A 12 t tracked machine is tied down for transport by one lashing point on the outer side of each track frame.

- The point is welded to a flat 10 mm steel wall. A circle of 150 mm is free there.
- The track shoes above and below reach 100 mm out from that wall. The chain loop must sit at the shoes' edge or beyond.
- Nothing may stand more than 140 mm off the wall.
- Lashings pull along the wall, forward or down. Braking at 0.8 g asks 94 kN, so allow 50 kN on each point.
- It lives in mud and gets knocked by stones.
- Eight are needed a year.

The load acts about 110 mm off a thin wall, so the foot has to be wide and the tip can be slim. That makes a cone, turned from S355 bar, which welds readily to the frame.

The foot is 130 mm across and 12 mm thick, with room for a weld all round. From there the body tapers from 110 to 72 mm. The loop lies on a plain stub of 54 mm diameter, between 98 and 123 mm from the wall, so it hangs at the shoes' edge and outside it. The whole piece is 135 mm long.

With the loop right against the lip, the stub's root sees 50,000 N x 25 mm / 15,460 mm3 = 81 MPa. The lashings pull along the wall, but from a stub without a lip a loop that goes slack on the road, or is drawn outward, slips off and frees the machine. So the tip has a lip of 80 mm diameter and 12 mm thickness, from 123 to 135 mm off the wall: it stands 13 mm proud of the stub all round, leaves the loop its 25 mm and keeps within the 140 mm. The edge of the tip is chamfered by 2 mm.

CAD program (CadQuery, mm):

```python
"""Lashing cone; the lip at its tip keeps a slack loop on."""

import cadquery as cq

result = (
    cq.Workplane("XZ")
    .polyline([(0, 0), (65, 0), (65, 12), (55, 12), (36, 95), (27, 98), (27, 123), (40, 123), (40, 133), (38, 135), (0, 135)])
    .close()
    .revolve(360, (0, 0, 0), (0, 1, 0))
)
```
